The nose of a small gearbox: it carries the output shaft's bearings and bolts to the customer's bracket. Zero is the gear case's front face, 36 mm across, with a 22.5 mm register bore behind it; forward is positive.

Two bearings, 19 mm outside and 6 wide, lie at −4 to 2 mm and 3 to 9 mm. Their inner rings are clamped together over a 1 mm spacer; the balls must never be preloaded. A 19.6 mm disc turns behind −4.3 mm. The bracket seats at 7 mm, with a 22 mm hole for a 2 mm pilot and four M3 screws on a 28 mm circle.

Four M3 × 22 case screws use the same circle, 45° away. Their heads, 5.5 × 3 mm, must stay below the bracket, and their threads begin at −14.4 mm. Bearing loads reach 246 N front and 146 N rear, with 50 N thrust either way and 4 N m torque. Weight matters. 50,000 yearly.

Nearly every face here is a seat or a register, so a casting would be machined all over anyway. It is turned from 6061-T6 bar, which keeps it light.

Each bearing seat is bored in the same chucking as the register on its own side: a 21.99 mm pilot in front and a 22.49 mm spigot, 4 mm long, behind. The walls around the 19 mm seats are 1.5 and 1.7 mm.

A lip with a 17 mm bore stands between the bearings and takes thrust both ways. It is 0.9 mm thick against the 1 mm spacer. The 0.1 mm difference becomes end play, so clamping the inner rings cannot load the balls.

The case screws' heads sit in pockets 4 mm deep, milled open to the edge, with 3 mm of metal beneath. The screws then reach 4.6 mm into their threads. The bracket's holes are tapped M3 through the full 7 mm.

The part in CadQuery (millimetres):

```python
"""Front housing. z = 0 seats on the gear case's front face."""

import math
import cadquery as cq

M3 = 3
M3_CLEAR = 3.4
M3_CSK = 3.4
OUT_OD = 19
OUT_W = 6
SEAT = 0.01
REGISTER = 0.01  # off each spigot that centres the gears
LEAD_IN = 0.3  # chamfer at seats and registers
PILOT_D = 22
PILOT_H = 2
GEARBOX_D = 36
HOUSING_L = 7
BOLT_CIRCLE = 28
POCKET_W, POCKET_DEPTH, BREAK = 5.8, 4, 0.2
FRONT_SPIGOT_D = 22.5
FRONT_SPIGOT_H = 4
END_PLAY = 0.1
LIP_D, OUT_SEAT_L = 17, OUT_W + END_PLAY / 2  # the output bearings' outer rings slide up to the lip


def polar(radius, degrees):
    return radius * math.cos(math.radians(degrees)), radius * math.sin(math.radians(degrees))


CASE_BOLTS = [polar(BOLT_CIRCLE / 2, 90 * i) for i in range(4)]
MOUNT_BOLTS = [polar(BOLT_CIRCLE / 2, 45 + 90 * i) for i in range(4)]


def turned(*profile):
    """A solid of revolution about z, from the (diameter, z) corners of its section."""
    return (
        cq.Workplane("XZ")
        .polyline([(d / 2, z) for d, z in profile])
        .close()
        .revolve(360, (0, 0, 0), (0, 1, 0))
    )


def socket(d, floor, mouth):
    """The room of a bore from its floor to its chamfered mouth."""
    lead = math.copysign(LEAD_IN, mouth - floor)
    return turned((0, floor), (d, floor), (d, mouth - lead), (d + 2 * LEAD_IN, mouth), (0, mouth))


def spigot(d, root, end):
    """A round step from its root to its chamfered end."""
    lead = math.copysign(LEAD_IN, end - root)
    return turned((0, root), (d, root), (d, end - lead), (d - 2 * LEAD_IN, end), (0, end))


nose = HOUSING_L + PILOT_H
housing = (
    cq.Workplane("XY")
    .circle(GEARBOX_D / 2)
    .extrude(HOUSING_L)
    .edges("%CIRCLE")
    .chamfer(BREAK)
    .union(spigot(PILOT_D - SEAT, HOUSING_L, nose))
    .union(spigot(FRONT_SPIGOT_D - REGISTER, 0, -FRONT_SPIGOT_H))
    .faces(">Z")
    .workplane(origin=(0, 0, 0))
    .hole(LIP_D)  # the lip between the bearings
    .cut(socket(OUT_OD, nose - OUT_SEAT_L, nose))
    .cut(socket(OUT_OD, OUT_SEAT_L - FRONT_SPIGOT_H, -FRONT_SPIGOT_H))
)
housing = (
    housing.copyWorkplane(cq.Workplane("XY", origin=(0, 0, HOUSING_L)))
    # pockets for the screw heads
    .polarArray(BOLT_CIRCLE / 2 + POCKET_W / 2, 0, 360, 4)
    .slot2D(2 * POCKET_W, POCKET_W)
    .cutBlind(-POCKET_DEPTH)
    .pushPoints(CASE_BOLTS)
    .hole(M3_CLEAR)
    .pushPoints(MOUNT_BOLTS)  # tapped M3 for the user's bracket
    .cskHole(M3, M3_CSK, 90)
)

result = housing
```
